Each of the 3,000 fingers needed a year carries a jaw, 12 mm wide, on M5 screws 6 and 18 mm above its tip, and grips with 65 N at up to 30 mm below the tip. From the middle of the tip (x outward, z up), it hangs in a steel rail whose underside is at z 28 and whose slot is 13.4 mm wide up to z 33.3, and runs 7.4 mm on 2.5 mm balls in two rows at y ±6.35, z 30.7. A lever's round head, 5.97 mm across and 4 mm thick, drops in from above at x -2.15 and drives it from z 30.7 to 31.1; thin plates on two M2 screws, 6 mm apart at z 28.3, close both ends of the rows, and when closed the gripper's middle lies at x -14.65, which plate and screw heads, 1.8 mm together, may not cross.

The tilt of 65 × 60.7 = 3,950 N mm has to pass from jaw to balls, so finger and slide are one piece, without a joint between them. The races need hardness, hence stainless 420: milled soft, races and pocket induction hardened, then ground.

The slide is 22 mm long. Seven balls leave 4.5 mm free in each row, more than half the 7.4 mm travel, so they roll without jamming. Its inner end stops 2.2 mm short of the gripper's middle, enough for plate and screw heads.

The finger is 10 mm thick. At the upper M5 hole the stress is 65 × 48 / 117 = 27 MPa, so strength does not govern.

The pocket for the lever is 6 mm long, which leaves 0.03 mm of play. Its width of 6.6 mm keeps 4.5 mm of flat wall between the corner radii for the 4 mm head. A 0.6 mm chamfer leads the head in.

The part in CadQuery (millimetres):

```python
"""Finger. Finger and slide in one. Origin in the middle of the tip."""

import math
import cadquery as cq

TRAVEL = 7  # of each finger
GAP_OPEN = 33.3
PITCH = {2: 0.4, 2.5: 0.45, 3: 0.5, 5: 0.8, 6: 1.0}
MOUTH = 0.2  # chamfer of tapped and reamed holes
FINGER_T, FINGER_W, FINGER_L, FINGER_ROOT = 10, 12, 25, 0.5
JAW_M, JAW_HOLES = 5, (6, 18)
FINGER_X = (GAP_OPEN + FINGER_T) / 2
SLIDE_H, SLIDE_END = 7.8, 31.2
SLIDE_L = 22
SLIDE_OUT = SLIDE_END - FINGER_X
SLIDE_IN = SLIDE_OUT - SLIDE_L
HEAD_POCKET, HEAD_FLOOR_Z, HEAD_MOUTH = (6, 6.6, 1.05), 27.2, 0.6  # for the lever's head: length, width, corner
END_SCREW_Y = 3
END_SCREW_Z = 28.3
END_THREAD = 3.2
SLOT_W = 13.4
RACE_Z = 30.7
BALL_D = 2.5
RACE_Y = (FINGER_W + SLOT_W) / 4
ARCH_R = 0.54 * BALL_D
ARCH_SHIFT = (ARCH_R - BALL_D / 2) / math.sqrt(2)  # of a flank's centre from the ball's, both ways
RACE_ROOT, RACE_DEEP = 1, 1.5  # the grinding relief: its width, and its floor from the ball's centre
PIVOT_X = 16
HEAD_X = PIVOT_X + TRAVEL / 2
SIDES = (1, -1)


def tapped(body, plane, points, m, depth, mouth=MOUTH):
    """A blind thread, drilled two pitches deeper."""
    return (
        body.copyWorkplane(cq.Workplane(plane))
        .pushPoints(points)
        .cskHole(m, m + 2 * mouth, 90, depth)
        .pushPoints(points)
        .hole(m - PITCH[m], depth + 2 * PITCH[m])
    )


def arch_centres(y, way):
    """Of the upper and the lower flank of a race, from the height of its balls."""
    return [(y - way * ARCH_SHIFT, -s * ARCH_SHIFT) for s in SIDES]


def race(y, way):
    """A ball race: a gothic arch that opens against `way`, with a relief at its root."""
    upper, lower = [
        cq.Workplane("YZ", origin=(0, 0, RACE_Z)).moveTo(*centre).circle(ARCH_R).extrude(SLIDE_L, both=True)
        for centre in arch_centres(y, way)
    ]
    relief = (
        cq.Workplane("YZ", origin=(0, 0, RACE_Z))
        .moveTo(y + way * RACE_DEEP / 2, 0)
        .rect(RACE_DEEP, RACE_ROOT)
        .extrude(SLIDE_L, both=True)
    )
    return upper.intersect(lower).union(relief)


slide = (
    cq.Workplane("XY")
    .box(SLIDE_L, FINGER_W, SLIDE_H, centered=(False, True, False))
    .translate((SLIDE_IN, 0, FINGER_L))
)
root = cq.selectors.BoxSelector(
    (-FINGER_T / 2 - 0.1, -1, FINGER_L - 0.1), (FINGER_T / 2 + 0.1, 1, FINGER_L + 0.1)
)
finger = (
    cq.Workplane("XY")
    .box(FINGER_T, FINGER_W, FINGER_L, centered=(True, True, False))
    .union(slide)
    .edges(root)
    .fillet(FINGER_ROOT)
    .edges("(not |Y) or <Z")
    .chamfer(MOUTH)
)

# jaw holes, through the finger
finger = (
    finger.copyWorkplane(cq.Workplane("YZ", origin=(FINGER_T / 2, 0, 0)))
    .pushPoints([(0, z) for z in JAW_HOLES])
    .hole(JAW_M)
    .edges(cq.selectors.RadiusNthSelector(-1))
    .chamfer(MOUTH)
)

for s in SIDES:
    finger = finger.cut(race(s * RACE_Y, -s))

# pocket for the lever's head
top, pocket_x = FINGER_L + SLIDE_H, HEAD_X - FINGER_X
length, width, corner = HEAD_POCKET
pocket = (
    cq.Workplane("XY")
    .box(length, width, top - HEAD_FLOOR_Z, centered=(True, True, False))
    .edges("|Z")
    .fillet(corner)
    .translate((pocket_x, 0, HEAD_FLOOR_Z))
)
rim = cq.selectors.BoxSelector(
    (pocket_x - length / 2 - 0.1, -width / 2 - 0.1, top - 0.1),
    (pocket_x + length / 2 + 0.1, width / 2 + 0.1, top + 0.1),
)
finger = finger.cut(pocket).edges(rim).chamfer(HEAD_MOUTH)

# end screws
for s, end in zip(SIDES, (SLIDE_OUT, SLIDE_IN)):
    plane = cq.Plane(origin=(end, 0, END_SCREW_Z), xDir=(0, s, 0), normal=(s, 0, 0))
    finger = tapped(finger, plane, [(i * END_SCREW_Y, 0) for i in SIDES], 2, END_THREAD)

result = finger
```
